A scanner counts its travel with a small encoder wheel that is sprung onto its tyre. This rocking arm carries the encoder.

Positions are in mm from the arm's pivot: forward, up, and sideways from the middle.
- Pivot: a fixed 4 mm pin in a tunnel 25 wide, with its floor 4.5 below the pivot and its roof 5.5 above. In front, the roof ends 1.8 from the pivot and the floor 7 from it.
- Encoder: 14 mm case, 18 long, axis at (17.3, 7.6). M8 x 0.75 nose, 5 long, with a 2 mm nut. A 1.5 mm peg, 5.7 behind the nose, clocks it. The wheel runs 15 to the left.
- Spring: 4 mm diameter, pushing up with 5.3 N at 6.8 behind the pivot.
- Finger bar on top: underside 8.3 up, two M2 threads at 5.3 forward and 5 to each side.
- Tyre axle at (51, -16); the tyre can swell to radius 33.6.
- Lifts by 7°, then stops.
- Wet. 150 a year.

The wheel must track straight, so the arm is almost as wide as its tunnel: 24.8 mm in 25, on a reamed 4.03 mm bore. It is milled from 6061 and anodised.

In front, only a plate 2.5 mm thick reaches out to the encoder. The nose goes straight through a plain 8.1 mm hole and takes its nut on the other side; a 1.6 mm hole beside it receives the peg. The plate's lower edge follows a radius of about 34.4 mm round the axle, outside the swollen tyre.

The spring sits in a pocket 1 mm deep. Its 5.3 N act on 6.8 mm and the wheel's lever is 16.1 mm, which gives 2.2 N on the tyre.

The tail is its own stop. It reaches 9.5 mm behind the pivot with its underside 1.2 mm above the floor, and 9.5 x sin 7° = 1.2 mm. The bar's two screws enter from below, their heads sunk into the arm.

CAD program (CadQuery, mm):

```python
"""Encoder arm, drawn from the tyre's axle: X forward, Y to the left, Z up, with the arm's pivot at (-51, 0, 16).

The spring lifts its tail and so presses the wheel onto the tyre; the bar tips it back until the tail meets the tunnel's floor.

The wheel dents the tyre by up to 2.1, and the encoder's case stays 0.8 clear or more. On a slack tyre the toe meets the floor's front edge, with the case at radius 33."""

from math import cos, radians, sin
import cadquery as cq


def polar(r, angle):
    """A point of a side view; the angle rises from the way of travel toward the top."""
    return (r * cos(radians(angle)), r * sin(radians(angle)))


PIN_D = 4
TOWER = [(-63, 11.5), (-56, 29), (-52, 30.5), (-46, 11.5)]
PAD_Z = TOWER[0][1]
ARM_PIVOT, ARM_W, ARM_PLATE, ARM_LIFT, ARM_TAIL = (-51, 16), 24.8, 2.5, 7, 9.5
ARM_UNDER, ARM_TOE, ARM_NOSE_R = PAD_Z + ARM_TAIL * sin(radians(ARM_LIFT)), PAD_Z + 0.4, 34.5
ENCODER = polar(41.2, 145)
ENCODER_NOSE = (8, 5)
ENCODER_PEG = (1.5, 2)
ENCODER_PEG_R = 5.7
SPRING_X = -57.8
SPRING_POCKET = 4.3
BAR = [(-48.7, 24.3), (-43, 24.3), (-43, 30), (-48.7, 30)]
BAR_SCREWS, BAR_SCREW_X, BAR_SCREW_SEAT = (-5, 5), -45.7, 17.3
THREADS = {1.6: (0.35, 1.25, 1.8), 2: (0.4, 1.6, 2.2), 3: (0.5, 2.5, 3.4), 5: (0.8, 4.2, 5.5)}
M2_BORE = 4.3
FIT = 0.03

ARM_FAR, ARM_FRONT, BAR_UNDER = ARM_W / 2, BAR[1][0] + 0.6, BAR[0][1]
ARM_SPRING_SEAT, ENCODER_SEAT = ARM_UNDER + 1, ARM_FAR - ENCODER_NOSE[1]

tail = ARM_PIVOT[0] - ARM_TAIL
back = [(-47.9, BAR_UNDER), (-47.3, 19.3), (-53, 19.3), (tail, 17.5), (tail, ARM_UNDER), (ARM_PIVOT[0], ARM_UNDER), (ARM_FRONT, ARM_TOE)]
nose = [*[polar(ARM_NOSE_R, angle) for angle in (153, 143, 133)], (-25.5, 31.5), (-37.5, 31.5), (-41, BAR_UNDER)]


def slab(points, near, far):
    """A side view drawn across the arm from near to far, with its inner corners rounded."""
    return (
        cq.Workplane("XZ", origin=(0, near, 0))
        .polyline(points)
        .close()
        .extrude(near - far)
        .edges("|Y")
        .filter(lambda e: (round(e.Center().x, 1), round(e.Center().z, 1)) in (back[1], nose[-1]))
        .fillet(3.2)
    )


arm = slab([*back, (ARM_FRONT, BAR_UNDER)], -ARM_FAR, ARM_FAR).union(
    slab([*back, *nose], ENCODER_SEAT, ENCODER_SEAT + ARM_PLATE)
)

# spring pocket and screw head bores, open below
screws = [(BAR_SCREW_X, y) for y in BAR_SCREWS]
arm = (
    arm.copyWorkplane(cq.Workplane("XY", origin=(0, 0, ARM_SPRING_SEAT)))
    .pushPoints([(SPRING_X, 0)])
    .circle(SPRING_POCKET / 2)
    .cutBlind(-2)
)
arm = (
    arm.copyWorkplane(cq.Workplane("XY", origin=(0, 0, BAR_SCREW_SEAT)))
    .pushPoints(screws)
    .circle(M2_BORE / 2)
    .cutBlind(-6)
)

# bar screws
arm = (
    arm.copyWorkplane(cq.Workplane("XY", origin=(0, 0, BAR_UNDER)))
    .pushPoints(screws)
    .hole(THREADS[2][2])
)

# pivot, encoder nose and encoder peg
side = cq.Workplane("XZ", origin=(0, -ARM_FAR, 0))
pivot_d = PIN_D + FIT
arm = arm.copyWorkplane(side).pushPoints([ARM_PIVOT]).cskHole(pivot_d, round(pivot_d + 0.6, 1), 90)
arm = arm.copyWorkplane(side).pushPoints([ENCODER]).hole(ENCODER_NOSE[0] + 0.1)
arm = (
    arm.copyWorkplane(side)
    .pushPoints([(ENCODER[0] - ENCODER_PEG_R, ENCODER[1])])
    .hole(ENCODER_PEG[0] + 0.1)
)

result = arm
```
